The cable room of a foundry robot's wrist is closed by a cast cover that sits metal to metal on a milled rim, and this part must keep dust and water out of that joint to IP67. It lies in a groove 4 mm wide and 1.6 mm deep, whose middle line runs 4 mm inside the rim's edge. Measured from the bend axis, that edge has straight sides at y = ±115, a back of radius 500 at x = 300 with 80 mm corners, and a nose of radius 80 centred at x = -63.2, joined to the sides by arcs of radius 170 about (8, ∓55). At the six M6 screws, at (-75, ±83), (96, ±106) and (212, ±106), the line bends inward and passes 7 mm from their centres, with 5 mm blends. Fitters open the cover to change cables; 1,200 are needed a year.

The cover stops on metal, so the groove alone sets the squeeze. A sheet 2 mm thick in a groove 1.6 mm deep is pressed by 0.4 mm, or 20 %, however hard the screws are tightened.

The strip is 2.4 mm wide. Its section of 4.8 mm² fills 75 % of the groove's 6.4 mm², and when pressed it spreads to about 3 mm, so the rubber never jams between the faces.

I use nitrile rubber, cut as one closed ring with a steel-rule die. There is no joint to leak, and the ring already has the bends round the screws, which a straight cord would have to be forced into. At about 438 × 224 mm a moulded ring would need a large tool for a plain flat section.

The part in CadQuery (millimetres):

```python
"""Cover gasket."""

import math
import cadquery as cq


def polar(r, angle, x=0, y=0):
    return x + r * math.cos(math.radians(angle)), y + r * math.sin(math.radians(angle))


cover_width, cover_back, cover_corner = 115, 300, 80  # half width, back, corner radius
nose_x, nose_shift, nose_step, back_r = 8, 55, 90, 500  # the nose is three arcs, the back a flat one
gasket = 2
gasket_wide = 2.4
groove_inset, groove_round, groove_blend = 4, 7, 5  # the groove passes inside each screw
cover_edge_distance = 9


def outline(half, inset=0):
    """A symmetric outline from the arcs (x, y, radius, from, to) of its +y half, joined by lines."""
    arcs = [*half, *((x, -y, r, -b, -a) for x, y, r, a, b in reversed(half[1:-1]))]
    x, y, r, a, _ = arcs[0]
    end = polar(r - inset, a, x, y)
    wire = cq.Workplane("XY").moveTo(*end)
    for x, y, r, a, b in arcs:
        start, middle, stop = (polar(r - inset, t, x, y) for t in (a, (a + b) / 2, b))
        if math.dist(end, start) > 1e-4:
            wire = wire.lineTo(*start)
        wire = wire.threePointArc(middle, stop)
        end = stop
    return wire.close()


def back_arcs(width, back, corner):
    turn = math.degrees(math.asin((width - corner) / (back_r - corner)))
    return [(back - back_r, 0, back_r, -turn, turn), (*polar(back_r - corner, turn, back - back_r), corner, turn, 90)]


def arm_arcs(width, back, corner):
    turn, r = 180 - math.degrees(math.asin(nose_shift / nose_step)), width + nose_shift
    return [
        *back_arcs(width, back, corner),
        (nose_x, -nose_shift, r, 90, turn),
        (polar(nose_step, turn, nose_x)[0], 0, r - nose_step, turn, 360 - turn),
    ]


def on_rim(arc, angle, inset):
    """A screw's place inside an arc of an outline."""
    return polar(arc[2] - inset, angle, *arc[:2])


def mirrored(spots):
    return [*spots, *((x, -y) for x, y in spots)]


cover_rim = arm_arcs(cover_width, cover_back, cover_corner)
cover_y = cover_width - cover_edge_distance
cover_screws = mirrored([on_rim(cover_rim[2], 121, cover_edge_distance), (96, cover_y), (212, cover_y)])

# the area inside the rim and the screws, with its top face on the XY plane
core = (
    outline(cover_rim, inset=groove_inset + groove_blend)
    .extrude(-gasket)
    .cut(cq.Workplane("XY").pushPoints(cover_screws).circle(groove_round + groove_blend).extrude(-gasket))
)


def plate(offset):
    """A plate that ends at an offset from the middle of the gasket's groove."""
    return core.faces(">Z").wires().toPending().offset2D(groove_blend + offset, "arc").extrude(gasket, combine=False)


sheet = plate(gasket_wide / 2).cut(plate(-gasket_wide / 2))

result = sheet
```
